This deck closes a spraying drone's frame ahead of the tank. At full thrust the front arms' blocks push it together with 4.1 kN.

Zero is the rotors' centre, x to the tail. Side beams take M5 at x −417, −273, −143 and, for battery guides, −194 ± 10, all at y ±151; a key must reach leg screws at x −363 on that line. Each arm block takes three M5 26 mm apart, with two 5 mm pins between, centred on x −284, y ±206, square to the arm, 49° off the long axis.

The 120 × 250 mm battery drops past at x −194. Its socket, x −287, needs a 22 × 68 mm opening and M4 at y ±47; a board (M3, ±15 by ±87) and its cover (M4, y ±105) hang below. The hood's walls lean 3° and take M4 near x −317, y ±100 and x −495, y ±128; cables come up by the rear wall. The hood's nose ends at x −548, and its sides run in to it from x −447, y ±170 at 39° to the long axis. M12 aerials: x −251, y ±184 and x −512, y −62. Spray and wash water. 200 a year.

The push decides the thickness. Taken as a pinned strip 250 mm wide between screw rows 302 mm apart, 3 mm sheet buckles at π²EI/L² = 4.3 kN, and 2.5 mm at only 2.5 kN. The screwed blocks and beams stiffen the ends beyond that, but a load test should confirm it.

The sheet is laser-cut 5052-H32, which takes the tabs' bends at a 3 mm inner radius. The pins' holes are cut only as 4 mm pilots, and drilled to 5 mm through deck and block together once the frame is screwed up, so that they line up. Four tabs are bent to 87°, so they lie flat on the hood's leaning walls, and carry clinched M4 nuts. The two at the nose fold down from the edge. The two at the rear wall are lanced from the sheet and fold up, and the windows they leave are the way up for the cables. Bare, the windows' cut edges would chafe the leads in flight, so rubber edge trim for 3 mm sheet lines the three open sides of each before any cable goes through. It is glued on in straight lengths that butt in the square corners, and stops level with the tab's face, 6 mm from where the bend starts, clear of the hood's foam seal. The slots beside the tab are 3 mm wide and stay bare, but the 1 mm between trim and tab is too narrow for a lead to slip into them. With 2 mm of rubber on each edge, 26 × 30 mm stays open for the cables.

Ears reach 6 mm past the arm blocks to surround their screws and pins. Two narrow arms run back along the beams, so the battery's path stays open.

The model, in CadQuery:

```python
"""Front deck. Its underside lies on z = 0; ARM_Z, HOOD_SILL and the other heights count from the ground. The pins' holes are drawn at their finished size."""

import math
import cadquery as cq


def sin(degrees):
    return math.sin(math.radians(degrees))


def cos(degrees):
    return math.cos(math.radians(degrees))


def tan(degrees):
    return math.tan(math.radians(degrees))


ROTOR_XY = 806  # each rotor from the middle, along and across
ARM_ANGLE = 49  # arm against the long axis
ARM_Z = 755
TANK_X = 58  # middle of the tank and of the two batteries
BATTERY_OFF = 252  # each battery from the tank's middle
SOCKET_OFF = 345  # each battery socket and distribution board from the tank's middle
BEAM_X, BEAM_Y = 432, 165  # half length; outer face of the web
BEAM_H = 90
BEAM_W = 25
FRAME_TOP = ARM_Z + BEAM_H / 2
BOLT_Y = 151  # line of the screws in the beams' flanges
MEMBERS = [(-BEAM_X, 1), (TANK_X - 316, -1), (TANK_X - 186, -1)]  # back face and way of the tabs
MEMBER_SCREW = 15
MEMBER_X = [x + way * MEMBER_SCREW for x, way in MEMBERS]
DOWEL_D = 5
PLATE_T = 3  # decks and floors
PLATE_BAY = 314
PLATE_ROOT_IN = 128
EAR_OVER = 6
DECK_Z = FRAME_TOP + PLATE_T
BLOCK_X = ROTOR_XY - (ROTOR_XY - BEAM_Y) / tan(ARM_ANGLE)  # the arm's axis passes the web here
BLOCK_REACH = 60
BLOCK_FACE = 80
BLOCK_FACE_T = 12
BLOCK_FOOT = 6
BLOCK_IN = -48
BLOCK_ROOT = -28
BLOCK_END_PITCH = 26
LEG_X = 363
GUIDE_W = 36
GUIDE_SCREW = 10
GUIDE_X = TANK_X - BATTERY_OFF
SOCKET_X = TANK_X - SOCKET_OFF
SOCKET_EAR = 47
SOCKET_WINDOW = (11, 34)
BOARD_HOLES = [(x, y) for x in (-15, 15) for y in (-87, 87)]
STANDOFF_D = 4.2
BOX_EAR = 105
HOOD_WALL = 2
HOOD_DRAFT = 3
HOOD_HALF = 170
HOOD_SILL = 813
NOSE_X = -548
FRONT_HOOD_X = -317
HOOD_TAB = 24
HOOD_TAB_L = 28
HOOD_SCREW = 19
HOOD_TAB_Y = 100
GASKET_OUT = 173
RTK_X, RTK_Y = BLOCK_X + 2, BEAM_Y + 19
AERIAL = (-512, -62)
STUD_HOLE = 12.5
Z = cq.Vector(0, 0, 1)
SIDES = (-1, 1)
CLINCH = {4: (5.4, 7.9)}  # shank and body of a self-clinching nut


def both_sides(half):
    """An outline from its half at y > 0."""
    return [*half, *[(p[0], -p[1], *p[2:]) for p in reversed(half)]]


def prism(points, height):
    """A polygon's prism; a third number rounds that corner."""
    body = cq.Workplane("XY").polyline([p[:2] for p in points]).close().extrude(height)
    for p in points:
        if len(p) > 2:
            corner = cq.selectors.NearestToPointSelector((p[0], p[1], height / 2))
            body = body.edges(corner).fillet(p[2])
    return body


def facet(azimuth, elevation, point):
    normal = cq.Vector(cos(azimuth) * cos(elevation), sin(azimuth) * cos(elevation), sin(elevation))
    return normal, cq.Vector(*point)


def fold(start, end, angle, radius, length, t):
    """A flange with the hole for its nut."""
    # the plate lies to the left of start to end; a positive angle folds up
    a, b = cq.Vector(*start, 0), cq.Vector(*end, 0)
    along, up = (b - a).normalized(), Z * math.copysign(1, angle)
    out = along.cross(Z)
    centre = a + Z * (t + radius if angle > 0 else -radius)  # on the bend's axis
    turn, width = abs(angle), math.dist(start, end)

    def at(r, a, run=0):
        return (r * sin(a) + run * cos(a), -r * cos(a) + run * sin(a))

    outer = radius + t
    flange = (
        cq.Workplane(cq.Plane(centre, out, out.cross(up)))
        .moveTo(*at(radius, 0))
        .threePointArc(at(radius, turn / 2), at(radius, turn))
        .lineTo(*at(radius, turn, length))
        .lineTo(*at(outer, turn, length))
        .lineTo(*at(outer, turn))
        .threePointArc(at(outer, turn / 2), at(outer, 0))
        .close()
        .extrude(-math.copysign(width, angle))
    )
    normal, run = out * sin(turn) - up * cos(turn), out * cos(turn) + up * sin(turn)
    seat = centre + normal * radius + run * HOOD_SCREW + along * (width / 2)
    nut = cq.Workplane(cq.Plane(seat, along, normal)).circle(CLINCH[4][0] / 2).extrude(t)
    return flange.cut(nut)


ARM_WAY = cq.Vector(cos(ARM_ANGLE), sin(ARM_ANGLE), 0)
ARM_ACROSS = cq.Vector(-sin(ARM_ANGLE), cos(ARM_ANGLE), 0)


def on_block_face(across, back=0):
    return ARM_WAY * (BLOCK_REACH - back) + ARM_ACROSS * across


def xy(point):
    return (point.x, point.y)


BLOCK_LONG, BLOCK_SHORT = on_block_face(BLOCK_FACE / 2), on_block_face(-BLOCK_FACE / 2)
BLOCK_END_POINTS = [on_block_face(k * BLOCK_END_PITCH, BLOCK_FACE_T / 2) for k in (-1, 0, 1)]
BLOCK_PIN_POINTS = [on_block_face(s * BLOCK_END_PITCH / 2, BLOCK_FACE_T / 2) for s in SIDES]  # the pins take the shear, and the screws clamp
NOSE_SIDE = facet(129, HOOD_DRAFT, (-447, HOOD_HALF, DECK_Z))
FRONT_WALL = facet(0, HOOD_DRAFT, (FRONT_HOOD_X, 0, HOOD_SILL))


def hood_tab(wall, near, down):
    """A tab of the deck that lies against the inside of a hood's wall."""
    normal, point = wall
    level = cq.Vector(normal.x, normal.y, 0).normalized()
    axis_z, inset = (FRAME_TOP - PLATE_T, 2 * PLATE_T) if down else (DECK_Z + PLATE_T, -PLATE_T)
    middle = cq.Vector(*near, axis_z)
    middle = middle + level * ((normal.dot(point - middle) - HOOD_WALL - inset) / normal.dot(level))
    half = Z.cross(level if down else -level) * (HOOD_TAB / 2)
    return xy(middle - half), xy(middle + half), (90 - HOOD_DRAFT) * (-1 if down else 1), PLATE_T, HOOD_TAB_L


NOSE_TAB = hood_tab(NOSE_SIDE, (-495, 128), True)
WALL_TAB = hood_tab(FRONT_WALL, (FRONT_HOOD_X, HOOD_TAB_Y), False)


def plate_outline(tip):
    """Half of the deck at the nose: an arm along the beam, an ear over the corner block, then the tip.
    Deck and floor carry the arms' root moment across the frame, as 2.3 kN of push and pull in hover."""
    bay, guide, first = TANK_X - PLATE_BAY, GUIDE_X - (GUIDE_W / 2 + 1), TANK_X - 190
    edge, inner = BEAM_Y + BLOCK_FOOT, BEAM_Y - BEAM_W
    root = [(bay, PLATE_ROOT_IN, 18), (guide - 14, PLATE_ROOT_IN, 10), (guide, inner)]
    heel = [(first, inner, 3), (first, BEAM_Y, 3), (-(BLOCK_X + BLOCK_IN), BEAM_Y), (-(BLOCK_X + BLOCK_IN), edge, 3)]
    corners = [(BLOCK_ROOT, BLOCK_FOOT), *[xy(p + ARM_WAY * EAR_OVER) for p in (BLOCK_LONG, BLOCK_SHORT)]]
    ear = [(-(BLOCK_X + x), BEAM_Y + y) for x, y in corners]
    return [*root, *heel, *ear, (-BEAM_X, GASKET_OUT, 3), *tip]


def block_end_points(points):
    return [(-(BLOCK_X + p.x), j * (BEAM_Y + p.y)) for j in SIDES for p in points]


def on_edge(x):
    (ax, ay), (bx, by) = NOSE_TAB[:2]
    return (x, ay + (by - ay) * (x - ax) / (bx - ax))


tip = [(-BEAM_X, BEAM_Y), (-BEAM_X - 6, BEAM_Y), on_edge(-452), (*on_edge(NOSE_X + 8), 8)]
plate = prism(both_sides(plate_outline(tip)), PLATE_T)

# lanced from the deck; the cables come up through its window, whose open sides get rubber edge trim
window_l = HOOD_TAB_L + 10
window_x = WALL_TAB[0][0] - window_l / 2
plate = plate.cut(
    cq.Workplane("XY")
    .pushPoints([(window_x, j * HOOD_TAB_Y) for j in SIDES])
    .rect(window_l, HOOD_TAB + 6)
    .extrude(PLATE_T)
)

plate = plate.cut(
    cq.Workplane("XY")
    .center(SOCKET_X, 0)
    .rect(2 * SOCKET_WINDOW[0], 2 * SOCKET_WINDOW[1])
    .extrude(PLATE_T)
    .edges("|Z")
    .fillet(8)
)

# For the screws and pins into cross members and corner blocks, and for each leg's screw or its key
holes = [
    ([(x, j * BOLT_Y) for x in MEMBER_X for j in SIDES], 5.5),
    (block_end_points(BLOCK_END_POINTS), 5.5),
    (block_end_points(BLOCK_PIN_POINTS), DOWEL_D),
    ([(-LEG_X, j * BOLT_Y) for j in SIDES], 9),
    ([(GUIDE_X + i * GUIDE_SCREW, j * BOLT_Y) for i in SIDES for j in SIDES], 5.5),
    ([(SOCKET_X, j * y) for j in SIDES for y in (SOCKET_EAR, BOX_EAR)], CLINCH[4][0]),
    ([(SOCKET_X + x, y) for x, y in BOARD_HOLES], STANDOFF_D),
    ([(-RTK_X, -RTK_Y), (-RTK_X, RTK_Y), AERIAL], STUD_HOLE),
]
for points, d in holes:
    plate = plate.cut(cq.Workplane("XY").pushPoints(points).circle(d / 2).extrude(PLATE_T))

for flange in (NOSE_TAB, WALL_TAB):
    tab = fold(*flange, PLATE_T)
    plate = plate.union(tab).union(tab.mirror("XZ"))

result = plate
```
